Inside each panel of a drone's tail, a servo needs a seat from which it can be removed through a 50 mm round hole in the lower skin. With the servo's middle as datum, the skins lie 11.2 mm above and below; the gap between them narrows from 22.4 mm to about 20.5 mm at 27 mm forward and 21.3 mm at 27 mm aft. A rib stands 27.2 mm to one side. The servo's case is 36 mm long fore and aft, 32 mm wide and 15 mm high, with 2 mm lugs in its mid-plane drilled 21.2 mm fore and aft of the middle. Screws of 2.2 mm come from below and reach 6.3 mm above the middle. Peak torque puts 59 N on each lug, up on one and down on the other. The pushrod, 26 mm below the middle and 24 mm to the side away from the rib, then also pulls fore or aft with 96 N, which puts a further 54 N sideways on each lug. The lead leaves sideways. Build 80 a year.

Thin skins cannot hold screws, so the servo's load has to spread into both of them and the rib. A box, 54.4 mm square in plan, does that: its roof and its lower rim follow the skins for bonding, and one side is bonded flat to the rib. The curved faces suit resin printing.

It is open below, and its 50.4 mm wide room matches the access hole. The side walls are 2 mm and the roof is 1.6 mm, with a 30 × 24 mm window.

Two bosses, 7 mm wide, come down to 1 mm above the servo's middle, where the lugs seat. They stand 36.2 mm apart, so they also locate the 36 mm case and take the pushrod's 96 N, backed by the walls behind them. The 54 N sideways, 8 mm below the roof, bends a boss with about 7 MPa, which is little for printed resin. Pilot holes of 1.9 mm, 7 mm deep, take 5.3 mm of screw thread.

Slots of 16 × 8 mm through both side walls pass the lead with its plug.

CAD program (CadQuery, mm):

```python
"""Tail servo mount."""

import math
import cadquery as cq

GLUE = 0.05
PLAY = 0.2
THIN_SKIN = 0.8
ROD = 73
SERVO_BODY, SERVO_BACK, SERVO_LUGS, SERVO_LUG_T = (36, 15, 32), 8, [(0, 21.2), (0, -21.2)], 2
BAY_D, BAY_WALL, BAY_FLOOR = 50, 2, 1.6  # the servo comes out through a round bay in the lower skin
BAY_HALF = BAY_D / 2 + PLAY
TAIL_CHORD = 197
TAIL_RISE = 11.2
RUDDER_HINGE = 145
PILOT = 1.9
TAIL_BAY = RUDDER_HINGE - ROD - SERVO_BACK


def foil(s):
    """Height of one side of an aerofoil at the share s of its chord, 1 at its crest."""
    def height(v):
        return math.sqrt(v) * (1 - v)
    return height(s) / height(1 / 3)


def roof(y):
    """Height of the inner face of the upper skin; the lower skin mirrors it."""
    return TAIL_RISE * foil((y - THIN_SKIN) / (TAIL_CHORD - THIN_SKIN))


def fitted(y):
    """Height of a part that is bonded between the two skins."""
    return roof(y) - GLUE * math.hypot(1, (roof(y + 0.1) - roof(y - 0.1)) / 0.2)


def spread(a, b, n):
    """Stations from a to b that lie closer at the ends."""
    return [a + (b - a) * (0.3 * k / n + 0.35 * (1 - math.cos(math.pi * k / n))) for k in range(n + 1)]


def section(half, lower):
    """The outline between the skins, half to each side of the bay's centre."""
    stations = spread(TAIL_BAY - half, TAIL_BAY + half, 24)
    top = [(y - TAIL_BAY, fitted(y) - lower) for y in stations]
    bottom = [(y - TAIL_BAY, -fitted(y) - lower) for y in reversed(stations)]
    return (
        cq.Workplane("YZ")
        .moveTo(*top[0])
        .spline(top[1:], includeCurrent=True)
        .lineTo(*bottom[0])
        .spline(bottom[1:], includeCurrent=True)
        .close()
    )


outside = BAY_HALF + BAY_WALL

posts = (
    cq.Workplane("XY", origin=(0, 0, SERVO_LUG_T / 2))
    .pushPoints([(0, s * (SERVO_BODY[0] / 2 + 0.1 + 5)) for s in (1, -1)])
    .rect(7, 10)
    .extrude(40)
)
room = section(BAY_HALF, BAY_FLOOR).extrude(BAY_HALF, both=True).cut(posts)

window = cq.Workplane("XY").rect(30, 24).extrude(40).edges("|Z").fillet(8)
lead = cq.Workplane("YZ").slot2D(16, 8).extrude(outside, both=True)  # for the servo's lead and its plug
pilots = (
    cq.Workplane("XY", origin=(0, 0, SERVO_LUG_T / 2))
    .pushPoints(SERVO_LUGS)
    .circle(PILOT / 2)
    .extrude(7)
)

result = (
    section(outside, 0)
    .extrude(outside, both=True)
    .cut(room)
    .cut(window)
    .cut(lead)
    .cut(pilots)
)
```
